- Holds the bush and wiper that guide a 100 mm rod under a press's rising platen.
- Datum: the bed's top face, square to the rod. The bed plate is 25.7 mm thick and has a 130 mm seat bore.
- Below the face there is 145 mm of room, down to a plate with a 110 mm hole.
- Above it, the lowered platen leaves 64 mm. The bed is 250 mm wide, but its top face only 190 mm, 10 mm proud of the sides; cylinder flanges start 170 mm ahead of and behind the rod's axis.
- Bush: 112 mm outside and 102 mm long, with a grease groove 92 mm from its lower end. The wiper above it is 112 mm outside and 8 mm high.
- Sideways load: 3 kN, up to 700 mm above the bed.
- Grease must be fed from outside, above the bed.
- 24 a year, for dusty air.

The side load tips the housing with about 2.1 kN·m, so it needs a broad foot, screwed hard to the bed. The seat only centres it, with 0.2 mm of play. I turn it from S355 in one piece: a flange 196 mm in diameter and 40 mm thick, and a body 129.8 mm in diameter that reaches 80 mm below the bed face. The flange overhangs the 190 mm face by 3 mm on each side, which does no harm.

Four M16 screws on a 116 mm square hold it. Tipping about the flange's edge pulls the far pair with some 7 kN each, which is little for M16. Tightened to 70 kN each, the four also hold the flange against sliding: at a friction of 0.1 that is 28 kN, against a side load of 3 kN. Their heads stand 56 mm above the bed, under the 64 mm limit.

The 112 mm bore is open at the top and stops at an 8 mm shoulder, so bush and wiper both go in from above. Through the shoulder, a 104 mm hole clears the rod. The grease hole enters the flange's rim 20 mm above the bed, level with the bush's groove, and takes an M8 × 1 nipple.

The part in build123d (millimetres):

```python
"""Guide housing. The flange bears on z = 0."""

from build123d import *

SIDES = (-1, 1)  # each way from the axis
CLEAR = {4: 4.5, 5: 5.5, 6: 6.6, 8: 9, 10: 11, 12: 13.5, 16: 17.5, 20: 22, 24: 25}
NIPPLE_D = 8
NIPPLE_PITCH = 1
NIPPLE_DEEP = 8
LEAD = 1  # lead-in of bores, pins and bushes
JIG_PLAY = 0.2  # of the body in the bed's seat, on the diameter
GUIDE_D = 100
HOUSING_D, HOUSING_L, HOUSING_FLANGE, HOUSING_FLANGE_T, HOUSING_SCREW = 130, 120, 196, 40, 58
GUIDE_BUSH_D = 112
GUIDE_SHOULDER = 8
GUIDE_GREASE_AT = 20
HOUSING_SCREWS = [(i * HOUSING_SCREW, j * HOUSING_SCREW) for i in SIDES for j in SIDES]
UP = (Align.CENTER, Align.CENTER, Align.MIN)
DOWN = (Align.CENTER, Align.CENTER, Align.MAX)


def drilled(d, depth):
    Cylinder(d / 2, depth, align=DOWN, mode=Mode.SUBTRACT)


def grease_port(depth):
    drilled(NIPPLE_D, NIPPLE_DEEP)
    drilled(NIPPLE_D - NIPPLE_PITCH, depth)


def rims(builder, d):
    return builder.edges().filter_by(GeomType.CIRCLE).filter_by(lambda e: e.is_closed and abs(e.radius - d / 2) < 1e-4)


def face(at, out, x=None):
    return Plane(origin=at, x_dir=x, z_dir=out).location


bottom = HOUSING_FLANGE_T - HOUSING_L
with BuildPart() as housing:
    Cylinder((HOUSING_D - JIG_PLAY) / 2, -bottom, align=DOWN)
    Cylinder(HOUSING_FLANGE / 2, HOUSING_FLANGE_T, align=UP)
    Hole(GUIDE_D / 2 + 2)
    with Locations((0, 0, HOUSING_FLANGE_T)):
        drilled(GUIDE_BUSH_D, HOUSING_L - GUIDE_SHOULDER)
    chamfer(rims(housing, HOUSING_FLANGE) + rims(housing, HOUSING_D - JIG_PLAY).sort_by(Axis.Z)[:1] + rims(housing, GUIDE_BUSH_D).sort_by(Axis.Z)[-1:], LEAD)
    with Locations(*HOUSING_SCREWS):
        Hole(CLEAR[16] / 2)
    with Locations(face((0, HOUSING_FLANGE / 2, GUIDE_GREASE_AT), (0, 1, 0))):
        grease_port((HOUSING_FLANGE - GUIDE_D) / 2)

result = housing.part
```
